The solid-state relay that pulses a furnace's heaters has to be cooled. It carries 5.2 A and drops about 1.2 V, so it gives off 6 W. Keep your part within 40 K of the air around it.

Datum: the point on the base's floor below the relay's centre. Two M4 studs stand 31 mm to the left and right and rise 8.5 mm. Between them the floor has five slots across, each 35 x 4 mm, 14 mm apart from front to back. A fan keeps the bay at a slight overpressure, so air leaves downward through these slots; lead it past the hot metal.

The relay's base is 45 mm wide and 58 mm deep, and needs a flat seat. Its two M4 x 10 screws come from above through ears 3 mm thick, 47.6 mm apart from front to back.

Another relay starts 45 mm to the left, and the fan's frame 41 mm behind. We build 1,500 furnaces a year.

The air leaves through the floor, so I put the cooling surface between relay and floor. The part is a small table: the relay sits on top, and four fins hang down over the slots. Air enters at the open ends, runs along the fins and leaves below. The fins stop 3 mm above the floor, so the air in the outer gaps also gets to the slots.

The top is 50 x 70 mm, larger than the relay's base, and 5 mm thick to spread the heat and hold the M4 threads. The screws reach 10 - 3 = 7 mm down. They end in the middle gap, which is 10 mm wide where the others are 7.

Fins, legs and underside offer about 180 cm². At 10 W/m²K, 6 W warms them by 6 / (0.018 x 10) = 33 K, an estimate still to be tested.

The legs stand outside the slots and turn out into feet, 2.5 mm thick, with 4.5 mm holes for the studs. The section is the same throughout, so the part is sawn from an aluminium 6063 profile, then drilled and tapped.

The part in build123d (millimetres):

```python
"""Heat sink."""

from build123d import *

CLEAR = 4.5
SINK_EARS = 31
SINK_L, SINK_H, SINK_FOOT, SSR_PITCH = 70, 25, 2.5, 47.6
SIDES = (-1, 1)
CUT = Mode.SUBTRACT


def holes(places, d, depth=10):
    with Locations(*places):
        Cylinder(d / 2, depth, mode=CUT)


def sink_outline():
    half = [(1 + x + dx, z) for x in (5, 14) for dx, z in ((-1, SINK_H - 5), (-1, 3), (1, 3), (1, SINK_H - 5))]
    half += [(23, SINK_H - 5), (23, 0), (37, 0), (37, SINK_FOOT), (25, SINK_FOOT), (25, SINK_H)]
    return half + [(-x, z) for x, z in reversed(half)]


with BuildPart() as sink:
    with BuildSketch(Plane.XZ):
        Polygon(*sink_outline(), align=None)
    extrude(amount=SINK_L / 2, both=True)
    holes([(s * SINK_EARS, 0, 0) for s in SIDES], CLEAR)
    holes([(0, s * SSR_PITCH / 2, SINK_H) for s in SIDES], 4, 12)

result = sink.part
```
